Two small marking tags go on the painted outside of a separator's oil-filled drum, a steel cylinder of 920 mm outside diameter. They get splashed with slurry and wiped down, and must lie close so that dirt and cloths don't catch behind them; the nearest fitting begins 24 mm above a tag's centre. The yearly need is 120.

I glue the tag on, so that no hole is drilled into the oil space. A flat tag 54 mm long would leave a gap of 27² / (2 × 460) = 0.8 mm under each end on this drum, and the adhesive would have to fill it. So the tag is rolled to the drum's own 460 mm radius and sits on an even film.

It is 1 mm stainless 304, which needs no paint and stands wiping. The height of 30 mm leaves 9 mm to the fitting above. Corners of 11 mm radius give a cloth nothing to lift.

The blank is cut from sheet, rolled and tumbled to take off the burrs.

The part in OpenSCAD (millimetres):

```openscad
// Drum tag.

$fn = 96;

TAG = [54, 30];
TAG_T = 1;
TAG_R = 11;
DRUM_R = 460;
ARC_STEPS = 32;  // facets along the curve of the tag

function arc(r, a1, a2) =
    [for (i = [0 : ARC_STEPS])
        let (a = a1 + (a2 - a1) * i / ARC_STEPS)
        r * [cos(a), sin(a)]];

module outline(width, height) {
    offset(r = TAG_R)
        square([width - 2 * TAG_R, height - 2 * TAG_R], center = true);
}

module curved_tag(r, width, height) {
    // sector of the drum wall, a little wider than the tag
    half_angle = asin(width / 2 / r) + 1;

    intersection() {
        linear_extrude(height = 2 * height, center = true)
            polygon(concat(
                arc(r + TAG_T, -half_angle, half_angle),
                arc(r, half_angle, -half_angle)
            ));
        rotate([90, 0, 90])
            linear_extrude(height = 2 * r)
                outline(width, height);
    }
}

curved_tag(DRUM_R, TAG[0], TAG[1]);
```
